Motion-capture cameras follow a rolling robot by reflective balls on its struts. Three ball carriers clamp to each strut; this is the front half of one.

Neighbours, from the tube's axis:
- Tube 31.75 mm outside, thin-walled, not to be drilled or touched by a stud.
- The rear half meets it at the centre plane, 0.5 mm short of it. It has ears 6 mm thick, with pilot holes for 2.2 × 9.5 mm tapping screws 13 mm either way along the tube and 23 mm either side.
- Balls stand on stalks with M2.5 studs 5 mm long, about 3 g together.

Users must be able to move a ball in steps of 6 mm or less, on top and on both sides, and turn the carrier to any angle. Landings jolt it at 1,800 m/s², so about 6 N a ball. Indoor use, 90 a year.

Many small holes on three faces suit powder printing: they cost no machine time, and PA12 can be tapped by hand wherever a user wants a ball.

The top has a 7 × 7 grid of 2 mm holes at 5 mm pitch, and each side has a row of seven. The block is 40 mm long and wide, which holds that grid with a 5 mm border. Its top stands 21.5 mm above the axis with a 5 mm thick roof. An M2.5 stud gets two diameters of thread and ends 0.6 mm short of the tube.

Only a 3.5 mm land at each end grips the tube. Between them the block is hollow, which saves weight, and most of the grid holes open into the hollow. The ears are 3 mm thick, so a 9.5 mm screw reaches 5.5 mm into the rear half. A 1 mm gap stays between the halves, so the block clamps at any angle.

The part in build123d (millimetres):

```python
"""Marker block front."""

from build123d import *

UP = (Align.CENTER, Align.CENTER, Align.MIN)
DOWN = (Align.CENTER, Align.CENTER, Align.MAX)
SIDES = (1, -1)
TUBE_D = 31.75
TUBE_R = TUBE_D / 2
TAPPING_CLEAR = 2.5
SPLIT = 0.5  # half the gap between the two halves, which stays open when the screws are tight
BLOCK, BLOCK_EAR, GRID, GRID_N, GRID_HOLE_D = 40, 26.5, 5, 7, 2
BLOCK_H, GRID_DEPTH, STUD_L = 43, 6, 5  # over the two grids, so that a stud of two diameters stops short of the tube
BLOCK_SCREW = (13, 23)
FRONT_EAR_T = 3
BLOCK_LAND, BLOCK_ROOM, BLOCK_WAIST = 3.5, (29.4, BLOCK_H - 2 * STUD_L), (36, 15)  # it grips on a land at each end, and is hollow between them
ear_t = FRONT_EAR_T
screw_hole_d = TAPPING_CLEAR

with BuildPart() as part:
    with BuildSketch(Plane.YZ):
        RectangleRounded(BLOCK, BLOCK_H, 1)
        Rectangle(2 * BLOCK_EAR, 2 * (SPLIT + ear_t))
        Circle(TUBE_R, mode=Mode.SUBTRACT)
    extrude(amount=BLOCK / 2, both=True)
    split(bisect_by=Plane.XY.offset(SPLIT))
    with BuildSketch(Plane.YZ):
        RectangleRounded(*BLOCK_ROOM, 2.5)
        RectangleRounded(*BLOCK_WAIST, 1)
    extrude(amount=BLOCK / 2 - BLOCK_LAND, both=True, mode=Mode.SUBTRACT)
    with Locations((0, 0, BLOCK_H / 2)):
        with GridLocations(GRID, GRID, GRID_N, GRID_N):
            Cylinder(GRID_HOLE_D / 2, GRID_DEPTH, align=DOWN, mode=Mode.SUBTRACT)
        with GridLocations(GRID, GRID, GRID_N, 3):
            Cylinder(GRID_HOLE_D / 2, 2 * GRID_DEPTH, align=DOWN, mode=Mode.SUBTRACT)
    with Locations(*[Rot(side * 90, 0, 0) * Pos(0, side * 2 * GRID, BLOCK / 2) for side in SIDES]), GridLocations(GRID, 0, GRID_N, 1):
        Cylinder(GRID_HOLE_D / 2, GRID_DEPTH, align=DOWN, mode=Mode.SUBTRACT)
    with GridLocations(2 * BLOCK_SCREW[0], 2 * BLOCK_SCREW[1], 2, 2):
        Cylinder(screw_hole_d / 2, SPLIT + ear_t, align=UP, mode=Mode.SUBTRACT)

result = part.part
```
